A landing-gear brace ends in a saddle that half embraces a 30 mm carbon tube, 1.5 mm in the wall, of a drone's airframe. What is missing is the other half, which closes the clamp without crushing the tube and holds when the brace pulls with about 1.2 kN. The saddle is 30 mm long and has four tapped M4 holes, 9 mm either side of its middle along the tube and 20.5 mm either side of the tube's axis. Cap screws with 7 mm heads come from our side. 120 a year.

Carbon tube dislikes point loads, so the cap bears on it over the saddle's full 30 mm, with a bore of the tube's own 30 mm. It is milled from 6061-T6.

Over the tube runs an arch 2.5 mm thick, and on both sides flanges reach 25 mm from the axis. They stop 0.5 mm short of the tube's centre plane. With the same on the saddle there is a 1 mm gap, so the screws squeeze the tube before the flanges could meet. Only their torque limits that squeeze: at the 3 N m usual for M4, each would pull with 3.75 kN, bend the arch and perhaps crush the tube. They are therefore set to 0.4 N m, with medium threadlocker, which gives 500 N each. Together that is 2 kN on 30 x 30 mm, or 2.2 MPa, and about 22 MPa in the tube's wall. The arch, with 1 kN a side pulling 5.9 mm off its middle, sees some 200 MPa and yields at about 275.

Four screws share the pull, 300 N each. Their 4.5 mm holes stand so close to the arch that the 7.8 mm seats for the heads cut into the 5 mm fillets at its foot; about 2.3 mm of arch remains there. The crown is left whole. A 3.2 mm hole for a locating screw would take a tenth of the arch's width there and serve nothing, as the tube has no hole beneath; the tube must not be drilled for one either.

CAD program (FreeCAD, mm):

```python
"""Stay cap."""

import math
import FreeCAD as App
import Part
from FreeCAD import Vector

mill_r = 5  # inside corners
clamp_gap = 1
strut_ds = (25, 30)
saddle_length, saddle_flange, saddle_screw = 30, (25, 8, 5), (9, 20.5)
clear = {3: 3.4, 4: 4.5, 5: 5.5, 6: 6.6, 12: 13}
SIDES = (1, -1)


def hole(at, d, depth):
    return Part.makeCylinder(d / 2, depth, at)


d, (wide, _, t) = strut_ds[1], saddle_flange
outer_r = d / 2 + 2.5
corner_r = 1.5
low = clamp_gap / 2
x0 = -saddle_length / 2

# centre of the inside corner's arc, and the angle it is seen at from the strut's axis
fillet_z = t + mill_r
fillet_y = math.sqrt((outer_r + mill_r) ** 2 - fillet_z ** 2)
angle = math.atan2(fillet_z, fillet_y)
middle = (angle + math.pi + 1.5 * math.pi) / 2
inner_y = math.sqrt((d / 2) ** 2 - low ** 2)
outer_y, outer_z = outer_r * math.cos(angle), outer_r * math.sin(angle)


def flange(y):
    """One side of the section, from the bore out and back to the outer arc."""
    inner = Vector(x0, y * inner_y, low)
    tip = Vector(x0, y * wide, low)
    corner_start = Vector(x0, y * wide, t - corner_r)
    corner_mid = Vector(x0, y * (wide - corner_r + corner_r * math.sqrt(0.5)),
                        t - corner_r + corner_r * math.sqrt(0.5))
    corner_end = Vector(x0, y * (wide - corner_r), t)
    fillet_start = Vector(x0, y * fillet_y, t)
    fillet_mid = Vector(x0, y * (fillet_y + mill_r * math.cos(middle)),
                        fillet_z + mill_r * math.sin(middle))
    fillet_end = Vector(x0, y * outer_y, outer_z)
    return [
        Part.LineSegment(inner, tip).toShape(),
        Part.LineSegment(tip, corner_start).toShape(),
        Part.Arc(corner_start, corner_mid, corner_end).toShape(),
        Part.LineSegment(corner_end, fillet_start).toShape(),
        Part.Arc(fillet_start, fillet_mid, fillet_end).toShape(),
    ]


outer_arc = Part.Arc(Vector(x0, outer_y, outer_z),
                     Vector(x0, 0, outer_r),
                     Vector(x0, -outer_y, outer_z)).toShape()
inner_arc = Part.Arc(Vector(x0, -inner_y, low),
                     Vector(x0, 0, d / 2),
                     Vector(x0, inner_y, low)).toShape()

section = Part.Face(Part.Wire(flange(1) + [outer_arc] + flange(-1)[::-1] + [inner_arc]))
cap = section.extrude(Vector(saddle_length, 0, 0))
for x in SIDES:
    for y in SIDES:
        cap = cap.cut(hole(Vector(x * saddle_screw[0], y * saddle_screw[1], t), 7.8, d))
        cap = cap.cut(hole(Vector(x * saddle_screw[0], y * saddle_screw[1], 0), clear[4], d))

result = cap.removeSplitter()
Part.show(result)
```
